A round plastic skirt in two halves hides the wheels of an indoor robot. Four brackets, two to a half, carry it from the base plate. Yearly need: 1,200.

Radii are from the robot's axis, heights from the floor.
- Base plate: top at 74 mm, 4 mm thick, with a 4.5 mm hole at radius 199.
- Skirt: a flat top 3 mm thick, underside at 162 mm, with a 4.5 mm hole at radius 221 on the same radial line. The flat runs from radius 209 to 228.9.
- A half must slide straight outward for replacement, freed by tools from below the base plate only.
- Load: the skirt's own weight, and up to 50 N in or out at the top of one bracket. Harder kicks press the skirt's wall against the base plate's edge.
- Indoors, with wet floor cleaning.

The two holes lie 22 mm apart radially and the faces 88 mm apart in height. A Z-shaped strip joins them: foot inward, web upright, top leg outward. Each hole sits 11 mm from the web's middle.

I laser cut it from 4 mm aluminium 5052-H32, 20 mm wide, and bend it twice to a 4 mm inside radius. The holes are drilled and tapped after bending, for their edges lie only 3 mm from the bends and would be drawn oval if cut first. Both holes are tapped M4 in the sheet itself. The lower screw then comes up from below, and no loose nut has to be held inside the skirt. The bracket leaves together with its half.

With 50 N at the top, the web's root carries 50 × 84 = 4,200 N·mm. On a 20 × 4 section that is 79 MPa, and about 101 MPa across the tapped hole. The alloy yields near 190 MPa. In 2 mm sheet the same load would bring four times the stress, and the thread would have only half the depth.

The part in CadQuery (millimetres):

```python
"""Skirt bracket. The origin is on the foot's underside in the web's middle, 210 mm from the robot's axis and 74 mm above the floor; x points outward and z up."""

import cadquery as cq

WALL = 3
SKIRT_Z1 = 165
CASTOR_H = 70
PLATE_T = 4
BRACKET_LEG = 18
BRACKET_HOLE = 11
BRACKET_W = 20
BRACKET_T = 4
BOTTOM_TOP = CASTOR_H + PLATE_T

BRACKET_H = SKIRT_Z1 - WALL - BOTTOM_TOP

Near = cq.selectors.NearestToPointSelector

# The section of a sheet, bent to an inside radius of one thickness.
bracket = (
    cq.Workplane("XZ")
    .polyline([
        (-BRACKET_LEG, 0),
        (BRACKET_T / 2, 0),
        (BRACKET_T / 2, BRACKET_H - BRACKET_T),
        (BRACKET_LEG, BRACKET_H - BRACKET_T),
        (BRACKET_LEG, BRACKET_H),
        (-BRACKET_T / 2, BRACKET_H),
        (-BRACKET_T / 2, BRACKET_T),
        (-BRACKET_LEG, BRACKET_T),
    ])
    .close()
    .extrude(BRACKET_W / 2, both=True)
    .edges("|Y")
    .edges(Near((-BRACKET_T / 2, 0, BRACKET_T)) + Near((BRACKET_T / 2, 0, BRACKET_H - BRACKET_T)))
    .fillet(BRACKET_T)
    .edges("|Y")
    .edges(Near((BRACKET_T / 2, 0, 0)) + Near((-BRACKET_T / 2, 0, BRACKET_H)))
    .fillet(2 * BRACKET_T)
)

# Each hole passes through one leg only.
bracket = (
    bracket.copyWorkplane(cq.Workplane("XY", origin=(0, 0, BRACKET_H)))
    .pushPoints([(-BRACKET_HOLE, 0), (BRACKET_HOLE, 0)])
    .hole(4)
)

result = bracket
```
